A power transistor must stay pressed on its cooling bar for the module's life, through heating to about 100 °C, with 20 to 50 N near the middle of its body. The clip is held by one M3 screw in the bar's face. Counted from that screw along the bar's face, the transistor's body begins at 14 mm and ends at 35 mm; it is 15.9 mm wide, and its top stands 5.5 mm above the face, pad included. The next clip's screw is 22 mm to the side, and the bar's edge is 14 mm behind the screw. Each module has six, which makes 12,000 a year. At one of the six places a wound choke stands on the board in front of the body, 3.55 mm off the bar's face.

A spring that bends far keeps its force when the pad settles, so I use a long arm rather than a stiff bridge. It is 301 spring steel, 0.76 mm thick and 15 mm wide, stamped in a progressive die.

From a 9 mm foot the strip rises at 55°, comes back down at 10° and touches the body 26.8 mm from the screw, 2.3 mm past its middle. The tip flares up by 20°, so a rounded bend presses on the plastic and not a cut edge.

The strip's highest bend stands 8.2 mm off the bar's face. With the choke 3.55 mm off that face, the clip runs 4.65 mm into the winding, and even the body, 5.5 mm high, does not fit there, so a lower clip is no cure. I therefore ask the board's designer to move the choke and its holes 7 mm further from the bar, to 10.55 mm off the face; that leaves 2.35 mm between clip and winding, and all six clips stay alike.

The shape is drawn as it sits. Free, the arm stands 7° further in, about 1.7 mm; at 19 N/mm that gives 32 N, inside the range on both sides. At the edge of the screw head the stress is 32 × 24 / 1.44 = 530 MPa, which spring-hard 301 bears. Inside bend radii of 4.6 mm, six times the thickness, keep the hard strip from cracking.

The part in CadQuery (millimetres):

```python
"""Clip."""

from math import copysign, cos, radians, sin
import cadquery as cq

M3_CLOSE = 3.2
DEVICE_T = 5
PAD_T = 0.5
CLIP_T, CLIP_W, CLIP_R, CLIP_FOOT, CLIP_EYE = 0.76, 15, 4.6, 9, 4.5
CLIP_OUT, CLIP_BACK, CLIP_FLARE, CLIP_RISE, CLIP_TIP = 55, 10, 20, 3.9, 2.5  # three headings, two straights
CLIP_MID_R = CLIP_R + CLIP_T / 2
CLIP_ARM = (2 * CLIP_MID_R * (cos(radians(CLIP_BACK)) - cos(radians(CLIP_OUT))) + CLIP_RISE * sin(radians(CLIP_OUT))
            - PAD_T - DEVICE_T) / sin(radians(CLIP_BACK))
CLIP_STEPS = [CLIP_FOOT, CLIP_OUT, CLIP_RISE, -CLIP_OUT - CLIP_BACK, CLIP_ARM, CLIP_BACK + CLIP_FLARE, CLIP_TIP]


def bent_strip(start, heading, steps, thickness, radius):
    """Section of a bent strip; steps are straights and signed bend angles in turn, along its middle."""
    (x, y), a = start, radians(heading)
    middle = [(x, y, a)]
    for k, step in enumerate(steps):
        if k % 2:
            r = copysign(radius, step)
            cx, cy = x - r * sin(a), y + r * cos(a)
            for _ in range(2):  # halfway round the bend, then its end
                a += radians(step) / 2
                x, y = cx + r * sin(a), cy - r * cos(a)
                middle.append((x, y, a))
        else:
            x, y = x + step * cos(a), y + step * sin(a)
            middle.append((x, y, a))

    t = thickness / 2
    left = [(x - t * sin(a), y + t * cos(a)) for x, y, a in middle]
    right = [(x + t * sin(a), y - t * cos(a)) for x, y, a in reversed(middle)]

    section = cq.Workplane("YZ").moveTo(*right[-1])
    for side in (left, right):
        section = section.lineTo(*side[0]).lineTo(*side[1])
        for mid, end, straight in zip(side[2::3], side[3::3], side[4::3]):
            section = section.threePointArc(mid, end).lineTo(*straight)
    return section.close()


clip = (
    bent_strip((CLIP_EYE, CLIP_T / 2), 180, [-s if k % 2 else s for k, s in enumerate(CLIP_STEPS)], CLIP_T, CLIP_MID_R)
    .extrude(CLIP_W / 2, both=True)
    .cut(cq.Workplane("XY").circle(M3_CLOSE / 2).extrude(CLIP_T))
)

result = clip
```
